- Left wall of the cover over a mower's battery and electronics; 60 a year.
- Origin: deck centre at its top surface. X right, Y rearward, Z up.
- Outer line: from (−76,−197) to (−163,3), straight back to (−163,250), then to (−93,320).
- It meets a roof with its underside at Z 164, a front panel falling from (Y 3, Z 166) to (Y −197, Z 0), and a rear wall that ends at X −91.5.
- Fixing: M5 screw at Y 68, Z 16, into a nut inside.
- Cables leaving the front flank about 9 mm up: one of 9 mm, 169 mm from the corner at Y 3; two of 4.5 mm side by side, 23 mm from it. The cover lifts straight off them. Behind each opening a 2 mm rubber guard, 40 mm wide and 19 mm high, is glued to the wall; its own opening is 22 mm wide, 13.5 mm high and open at the foot.
- A deck lug, X −157.5 to −167.5, rises to Z 15 from Y 239 rearward.
- Rain, branches, bare hands.

The wall has three flats. Made from one sheet with two bends, 23.5° at the front and 45° at the rear, it saves two welded seams and their grinding. I take 2 mm 5052 aluminium: it bends and welds well, and keeps weight down at the top of the machine. Laser cutting brings all openings without tooling.

The upper edge of the front flank is cut to the slope of the front panel, so the two sheets meet along their length.

Since the cover lifts straight up, every cable opening is a notch open at the foot: 32 mm wide for the thick cable, 24 mm for the thin pair, both 16 mm high. The metal so stands back at least 1 mm from the openings of the guards, and the cables meet rubber, not a cut edge. The foot is also raised by 16 mm from Y 236 to just round the rear bend, which clears the lug by about a millimetre. The screw hole is 6.6 mm for an M5, because a welded cover is never exact. The cut edges are broken by 0.2 mm for the hands that lift it.

The model, in CadQuery:

```python
"""Left cover side.

X runs rearward, Y up, Z inward; the outside lies on z = 0. The origin is the brief's point (-163, 0, 0).
"""

import math
import cadquery as cq

CLEAR = {3: 3.4, 4: 4.5, 5: 5.5, 6: 6.6, 8: 9, 10: 10.5}  # clearance holes
EDGE_BREAK = 0.2  # the cover is too large to tumble: its cut edges are broken by hand before welding
COVER_T, COVER_BEND_R, COVER_H = 2, 2, 166
COVER_HALF, RIDGE_Y, COVER_REAR_Y, COVER_CORNER = 163, 3, 320, 70
NOSE_Y, NOSE_HALF = -197, 76
SLOPE = math.degrees(math.atan2(COVER_H, RIDGE_Y - NOSE_Y))
FLANK = math.degrees(math.atan2(COVER_HALF - NOSE_HALF, RIDGE_Y - NOSE_Y))
NOTCH_H, LUG_NOTCH, CABLE_NOTCH, ACTUATOR_NOTCH = 16, (236, 10), (168, 32), (22, 24)
COVER_SCREW_Y = 68
COVER_SCREW_Z = 16


def edge_at(x, y, outward):
    """A sheet's edge, from its start: Y points out of the sheet, X runs along the edge."""
    return cq.Location((x, y, 0), (0, 0, 1), outward - 90)


def cover_fold(edge, length, angle):
    """The bend on an edge, toward +Z, and the location of the flange beyond it."""
    lift = COVER_T + COVER_BEND_R
    bend = (
        cq.Workplane("XZ")
        .rect(length, COVER_T, centered=False)
        .revolve(angle, (0, lift, 0), (1, lift, 0))
    )
    turn = cq.Location((0, 0, lift)) * cq.Location((0, 0, 0), (1, 0, 0), angle) * cq.Location((0, 0, -lift))
    return bend.val().moved(edge), edge * turn


def cover_setback(angle):
    return (COVER_BEND_R + COVER_T) * math.tan(math.radians(angle / 2))


SIDE_H = COVER_H - COVER_T

front, rear = RIDGE_Y + cover_setback(FLANK), COVER_REAR_Y - COVER_CORNER - cover_setback(45)
fall = math.cos(math.radians(FLANK)) * math.tan(math.radians(SLOPE))  # of the flank's top edge, under the sloping front
flank_h = COVER_H - COVER_T / math.cos(math.radians(SLOPE)) - fall * cover_setback(FLANK)
flank_l = (flank_h - COVER_T) / fall
corner_l, corner_h = COVER_CORNER * math.sqrt(2) - cover_setback(45), SIDE_H - NOTCH_H

side = (
    cq.Workplane("XY")
    .polyline([
        (front, 0), (LUG_NOTCH[0], 0), (LUG_NOTCH[0], NOTCH_H), (rear, NOTCH_H),
        (rear, SIDE_H), (front + 1.5, SIDE_H), (front, flank_h),
    ])
    .close()
    .moveTo(COVER_SCREW_Y, COVER_SCREW_Z)
    .circle(CLEAR[6] / 2)
    .extrude(COVER_T)
)

# the flank, drawn flat with X up, and its notches
flank = (
    cq.Workplane("XY")
    .polyline([(0, 0), (flank_h, 0), (COVER_T, flank_l), (0, flank_l)])
    .close()
    .extrude(COVER_T)
)
for along, width in [CABLE_NOTCH, ACTUATOR_NOTCH]:
    notch = (
        cq.Workplane("XY")
        .box(2 * NOTCH_H, width, COVER_T, centered=(True, True, False))
        .edges("|Z")
        .fillet(5)
    )
    flank = flank.cut(notch.translate((0, along, 0)))
bend, place = cover_fold(edge_at(front, 0, 180), flank_h, FLANK)
side = side.union(bend).union(flank.val().moved(place))

# the rear corner, drawn flat with X down
corner = (
    cq.Workplane("XY")
    .polyline([
        (0, 0), (corner_h, 0), (corner_h, LUG_NOTCH[1]),
        (SIDE_H, LUG_NOTCH[1]), (SIDE_H, corner_l), (0, corner_l),
    ])
    .close()
    .extrude(COVER_T)
)
bend, place = cover_fold(edge_at(rear, SIDE_H, 0), corner_h, 45)
side = side.union(bend).union(corner.val().moved(place))


def is_cut(edge):
    """Whether an edge belongs to the sheet's outline, not to a hole, a fold line or the thickness."""
    length = edge.Length()
    fold_line = min(abs(length - flank_h), abs(length - corner_h)) < 0.01
    return length > 3 * COVER_T and not edge.IsClosed() and not fold_line


result = side.edges().filter(is_cut).chamfer(EDGE_BREAK)
```
